Three small connectors per relay, 300,000 a year, link the power stage to the circuit board above it. They carry gate and sensing pulses under 1 A.

Set the datum on the surface you solder to, under the centre of the board's hole. The hole is 1.2 mm in diameter, in a board 1.6 mm thick. The board's underside is 5.87 mm up at two places and 5.52 mm up at the third, where you stand on a chip. One part must do for all three. It may stand up to 2 mm above the board.

On the chip, the solderable area reaches 4.9 mm to one side of the datum, and the strip free for you is 1.8 mm wide.

The lower end can reach 144 °C, while the board should stay under 95 °C. The two move against each other with every heating cycle, and that movement must not load the chip. The board is lowered over all three pins at once.

It has to conduct a little current, little heat, and bend easily. Phosphor bronze strip of 0.8 x 0.3 mm does that: 0.24 mm² is enough for pulses under 1 A, and over the 8 mm from foot to board it passes only some 0.1 W at 50 K. It is stamped and bent in a progressive die, and tinned.

The foot is soldered over the last 1.6 mm, ending 4.5 mm from the stem. From there the strip jogs up 1 mm and runs level to the stem. This raised run is free to spring, so the board's movement bends it and does not pull on the chip. The bends have a radius of 0.9 mm.

The stem is 8.6 mm tall. It comes 1.1 mm through the board from the lower surfaces and 1.5 mm through from the chip, so one length suits all. The section's diagonal is 0.85 mm in a 1.2 mm hole, and a chamfered point helps three pins find their holes together.

The part in CadQuery (millimetres):

```python
"""Board pin. A soldered foot, a raised run that springs and keeps the board's movement off it, and a pointed stem."""

import math

import cadquery as cq

PIN_W = 0.8
PIN_T = 0.3
PIN_L = 8.6
PIN_REACH = 4.5
PIN_FOOT = 1.6
PIN_JOG = 1


def bend(body, r, *corners):
    """Round the edges across the strip at corners (x, z)."""
    edges = [body.edges(cq.selectors.NearestToPointSelector((x, 0, z))).val() for x, z in corners]
    return body.newObject(edges).fillet(r)


low, heel, side = PIN_T / 2, PIN_FOOT - PIN_REACH, PIN_W / 2
miter = low * math.tan(math.radians(45 / 2))

# corners along the top and the underside of the strip
top = [(heel - miter, PIN_T), (heel + PIN_JOG - miter, PIN_JOG + PIN_T), (-low, PIN_JOG + PIN_T)]
under = [(heel + miter, 0), (heel + PIN_JOG + miter, PIN_JOG), (low, PIN_JOG)]

pin = (
    cq.Workplane("XZ")
    .polyline([(-PIN_REACH, PIN_T), *top, (-low, PIN_L), (low, PIN_L), *reversed(under), (-PIN_REACH, 0)])
    .close()
    .extrude(side, both=True)
)
pin = bend(pin, 3 * PIN_T, top[0], under[1], top[2])  # inside of the bends
pin = bend(pin, 4 * PIN_T, under[0], top[1], under[2])  # outside of the bends
pin = pin.faces(">Z").edges("|X").chamfer(0.25)

result = pin
```
